- One of two pins on which a robot's snow blade swings up and down.
- Datum: the inner face of a 5 mm steel bracket; the pin stands square to it and points inward.
- Bracket: a reamed 18 mm hole, which must take the ploughing force. An M12 flange bolt comes through it from outside.
- Blade: a boss with a bronze bush of 25 mm bore, 20 mm long. Inward of the bush, the boss's own bore is 32 mm. Bush and boss together reach from 1 to 29.5 mm inward of the datum, and must not slide off.
- Motion: 30 degrees, slow, some hundred times a shift.
- Force: 3.1 kN across the pin, 11 mm from the datum, when all the snow's push lands on the blade's tip.
- The pin must be held while the bolt is tightened; only its inner end can be reached.
- Slush, road salt, -25 °C. We need 40 a year.

The bolt alone would have to carry the push by friction, so the pin gets a spigot of 17.96 mm that fits the reamed hole. It is 4.5 mm long, shorter than the bracket's 5 mm, so the bolt clamps the bracket against the pin's shoulder before it can bottom. At the spigot's root, 3.1 kN x 11 mm = 34 N m makes about 74 MPa around the 12 mm thread.

The journal measures 24.96 mm, for 0.04 mm of play in the bush, which then bears 6 MPa. It is 30 mm long and ends in a head of 38 mm that keeps the boss on, with 0.5 mm to spare. Two flats, 32 mm apart, let a spanner hold the head.

All of it except the flats can be turned from one C45 bar, with the M12 thread cut right through. The flats are milled, and zinc plating keeps the salt off.

The part in CadQuery (millimetres):

```python
"""Pivot pin. Its spigot takes the ploughing force in the bracket's reamed hole, and a spanner holds it by the flats.
The bracket's inner face lies on z = 0, and inward is -z."""

import cadquery as cq

PIN_D, PIN_L, PIN_HEAD_D, PIN_HEAD_T, PIN_FLATS = 24.96, 30, 38, 8, 32
PIN_SPIGOT = 17.96
PIN_SPIGOT_L = 4.5


def half_section(*points):
    """The section of a round piece, as (radius, z), to be revolved about z."""
    return cq.Workplane("XZ").polyline(points).close()


r, head, spigot, end = PIN_D / 2, PIN_HEAD_D / 2, PIN_SPIGOT / 2, -PIN_L - PIN_HEAD_T
pin = (
    half_section((6, PIN_SPIGOT_L), (spigot - 0.5, PIN_SPIGOT_L), (spigot, PIN_SPIGOT_L - 0.5), (spigot, 0), (r - 0.5, 0), (r, -0.5),
                 (r, -PIN_L), (head, -PIN_L), (head, end + 1), (head - 1, end), (6, end))
    .revolve(360, (0, 0, 0), (0, 1, 0))
    .intersect(cq.Workplane("XY").box(PIN_FLATS, 2 * PIN_HEAD_D, -2 * end))
)

result = pin
```
